Job: the left wall of a 430 mm cubic vacuum box. It carries a heavy collar on which the door seals.

Interfaces, from the middle of the cube's face:
- Collar: 340 mm wide and 400 mm high, centred, seated on the outer face. Its locating spigot is 312 × 372 mm with 16 mm corners and enters the wall by 2 mm. It is welded from inside.
- Front wall and roof: this wall butts on their inner faces, both at 205 mm.
- Rear wall and floor end on its back; its edges there are flush with the cube at 215 mm.

Load: the air on door and collar, 0.101 MPa × 340 × 400 mm = 13.7 kN inwards, plus the same pressure on the wall itself. The inside is wiped with alcohol and unpainted. Quantity: 40 a year.

This is a flat frame round a large opening, so it is laser cut from 8 mm 304.

The opening is 312.4 × 372.4 mm with 16 mm corners, 0.2 mm a side round the collar's spigot. The spigot fills only 2 mm of the thickness, so a 6 mm step remains inside for the weld.

The collar hands on 13.7 kN over its 1,480 mm outline, about 9.3 N/mm. The longest reach from collar to a neighbouring wall is 37 mm, at the rear. Taken as a cantilever that also bears the air on its own 37 mm, the plate there sees 6 × (9.3 × 37 + 0.101 × 37² / 2) / 8² = 39 MPa, about a fifth of 304's yield, and the collar's own stiffness helps.

The plate is 420 mm square. Its front and top edges butt, so they are bevelled 45° inside to a 2 mm root. The other two run out to the cube's edges and are rounded to 4 mm.

CAD program (FreeCAD, mm):

```python
"""Door wall, laid flat with its outer face up on z = 0.

The origin is the middle of the cube's face; +X points to the front wall, +Y to the roof.
"""

import FreeCAD as App
import Part
from FreeCAD import Vector

CUBE, EDGE_R = 430, 4
WALL, WINDOW_WALL = 8, 10
ROOT_FACE = 2  # an edge that butts on another plate is bevelled 45 degrees inside, down to this
OUT = CUBE / 2
WINDOW_IN = OUT - WINDOW_WALL
DOOR_PLATE = (-OUT, -OUT, WINDOW_IN, WINDOW_IN)
WELD_PLAY = 0.4  # of a spigot in its hole
COLLAR_W = 340
COLLAR_H = 400
COLLAR_T = 20
MOUTH_W, MOUTH_H = COLLAR_W - 2 * COLLAR_T, COLLAR_H - 2 * COLLAR_T
MOUTH_R = 10
SPIGOT_T = 6
SPIGOT = (MOUTH_W + 2 * SPIGOT_T, MOUTH_H + 2 * SPIGOT_T, MOUTH_R + SPIGOT_T)
DOORWAY = (SPIGOT[0] + WELD_PLAY, SPIGOT[1] + WELD_PLAY, SPIGOT[2])


def rounded_bar(width, height, radius, length):
    """Bar along Z, centred on the origin, with its long edges rounded."""
    bar = Part.makeBox(width, height, length, Vector(-width / 2, -height / 2, -length / 2))
    return bar.makeFillet(radius, [e for e in bar.Edges if e.BoundBox.ZLength > length / 2])


def plate(outline, thickness=WALL):
    """Edges that reach the cube's edges are rounded; the others are bevelled for welding."""
    left, bottom, right, top = outline
    part = Part.makeBox(right - left, top - bottom, thickness, Vector(left, bottom, -thickness))
    butting = [
        e for e in part.Edges
        if abs(e.CenterOfMass.z + thickness) < 0.001
        and max(abs(e.CenterOfMass.x), abs(e.CenterOfMass.y)) < OUT - EDGE_R
    ]
    if butting:
        part = part.makeChamfer(thickness - ROOT_FACE, butting)
    bar = rounded_bar(CUBE, CUBE, EDGE_R, 2 * CUBE)
    for axis, angle in ((Vector(0, 0, 1), 0), (Vector(1, 0, 0), 90), (Vector(0, 1, 0), 90)):
        placement = App.Placement(Vector(0, 0, -OUT), App.Rotation(axis, angle))
        part = part.common(bar.transformed(placement.toMatrix()))
    return part


doorway = rounded_bar(*DOORWAY, 3 * WALL)

result = plate(DOOR_PLATE).cut(doorway).removeSplitter()
Part.show(result)
```
